The stem joins a reducing valve's diaphragm to its disc. Heights are from the frame's hub top, valve open.
- At 0: a washer, 1.9 mm thick with a 12.2 mm hole, rests on the hub. Above it come a diaphragm (1.1 mm thick, 10 mm hole, to be squeezed to 0.9), a 2.66 mm plate with an 8.2 mm hole, a 2 mm lock washer and an M8 nut 6.8 mm high. Nothing above +21.
- Frame bore: 15.2 mm from −1.5 to −13.5, sealed by an 11.5 × 2 mm O-ring. Supply below it, outlet pressure above.
- Below −13.5 supply flows down round the stem in a bore of about 15.3 mm; keep it open.
- At −41.1: disc holder with a 9 mm long M6 stud. The stem lands on its 8.5 mm spigot, which carries the rubber disc (8.2 mm hole, top at −40.5). The stem's foot must overlap the disc and squeeze it by 0.6 mm.
- Outlet pressure above supply must escape to the supply side, never the reverse. A 4.5 mm rubber ball and a spacer are available.
- Stroke 3.6 mm; pull up to 2.9 kN. The diaphragm must not be twisted in assembly.
- Lead-free; 60,000 a year.

The stem is turned from phosphor bronze bar: lead-free, strong and good in sliding.

Its top is a staircase. A 12 mm spigot takes the washer and a 10 mm collar the diaphragm. The collar is 0.9 mm high, so the plate lands on metal and the squeeze is always 0.2 mm. The M8 stud ends in two flats, 6 mm apart, where a spanner holds the stem while the nut is tightened.

The 14.9 mm land has a groove 2.7 mm wide with a 12 mm root, which squeezes the O-ring by a fifth. Below it the waist is only 9 mm, to leave about 120 mm² for the flow.

The return path is drilled from the foot: M6 thread, 5 mm ball bore, 90° seat and 2 mm port. A 2.5 mm cross hole above the O-ring opens to the outlet, another below it to the supply. Supply pressure holds the ball on its seat. At the lower cross hole 34 mm² is left: 2.9 kN gives 85 MPa.

The part in OpenSCAD (millimetres):

```openscad
// Stem. Z = 0 is the pipe's axis, 23 mm below the frame's hub top; Z points up.

$fn = 96;
eps = 0.01;

SQUEEZE = 0.2;
DISC_SQUEEZE = 0.6;
GLAND = 1.6;
GROOVE_W = 2.7;
HUB_TOP_Z = 23;
STEM_BORE = 15.2;
SEAT_Z = -14.5;
STROKE = 3;  // until the disc meets the seat
DIAPHRAGM_T = 1.1;
SUPPORT_T = 1.9;
LAND_D = 14.9;
LAND_Z = 11.5;
LAND_TOP_Z = 17.5;
STEM_GROOVE_Z = 13.2;
WAIST_D = 9;
FOOT_D = 11;
STEM_NECK_D = 13.6;
SPIGOT_D = 12;
COLLAR_D = 10;
STUD_D = 8;
STUD_TOP_Z = 42.5;
// a spanner holds the stem here while nut and disc holder are tightened
FLATS_AF = 6;
FLATS_L = 4.5;
BALL_BORE = 5;
BALL_SEAT_Z = 13.5;
// the seat's port, and the holes to outlet and inlet
PILOT_D = 2;
PILOT_Z = 21;
CROSS_D = 2.5;
CROSS_UPPER_Z = 19.5;
CROSS_LOWER_Z = 5.5;
HOLDER_THREAD = 6;
STEM_TAP_L = 11;
DRILL_CONE = tan(31);
STEM_ROOT = STEM_BORE - 2 * GLAND;
SUPPORT_TOP_Z = HUB_TOP_Z + SUPPORT_T;
PLATE_Z = SUPPORT_TOP_Z + DIAPHRAGM_T - SQUEEZE;
DISC_TOP_Z = SEAT_Z - STROKE;
FOOT_Z = DISC_TOP_Z - DISC_SQUEEZE;

// The solid of a half section in the XZ plane.
module revolved(corners) {
    rotate_extrude() polygon(corners);
}

STEM_UPPER = [
    [STUD_D / 2 - 0.8, STUD_TOP_Z],
    [STUD_D / 2, STUD_TOP_Z - 0.8],
    [STUD_D / 2, PLATE_Z],
    [COLLAR_D / 2, PLATE_Z],
    [COLLAR_D / 2, SUPPORT_TOP_Z],
    [SPIGOT_D / 2, SUPPORT_TOP_Z],
    [SPIGOT_D / 2, HUB_TOP_Z],
    [STEM_NECK_D / 2, HUB_TOP_Z],
    [STEM_NECK_D / 2, LAND_TOP_Z + 0.5],
    [LAND_D / 2, LAND_TOP_Z - 0.5]
];
STEM_LOWER = [
    [LAND_D / 2, LAND_Z],
    [WAIST_D / 2, LAND_Z - 2],
    [WAIST_D / 2, FOOT_Z + 3],
    [FOOT_D / 2, FOOT_Z + 1],
    [FOOT_D / 2, FOOT_Z]
];

module groove() {
    translate([0, 0, STEM_GROOVE_Z])
        linear_extrude(GROOVE_W)
            difference() {
                circle(d = STEM_BORE);
                circle(d = STEM_ROOT);
            }
}

module bore() {
    revolved([
        [0, FOOT_Z - eps],
        [HOLDER_THREAD / 2, FOOT_Z - eps],
        [HOLDER_THREAD / 2, FOOT_Z + STEM_TAP_L],
        [BALL_BORE / 2, FOOT_Z + STEM_TAP_L],
        [BALL_BORE / 2, BALL_SEAT_Z],
        [PILOT_D / 2, BALL_SEAT_Z + (BALL_BORE - PILOT_D) / 2],
        [PILOT_D / 2, PILOT_Z],
        [0, PILOT_Z + PILOT_D / 2 * DRILL_CONE]
    ]);
}

module cross_holes() {
    for (z = [CROSS_UPPER_Z, CROSS_LOWER_Z])
        translate([0, 0, z])
            rotate([90, 0, 0])
                cylinder(d = CROSS_D, h = STEM_BORE, center = true);
}

module flats() {
    for (side = [-1, 1])
        translate([0, side * (FLATS_AF + STUD_D) / 2, STUD_TOP_Z - FLATS_L])
            linear_extrude(FLATS_L + eps)
                square(STUD_D, center = true);
}

module stem() {
    difference() {
        revolved(concat([[0, STUD_TOP_Z]], STEM_UPPER, STEM_LOWER, [[0, FOOT_Z]]));
        groove();
        bore();
        cross_holes();
        flats();
    }
}

stem();
```
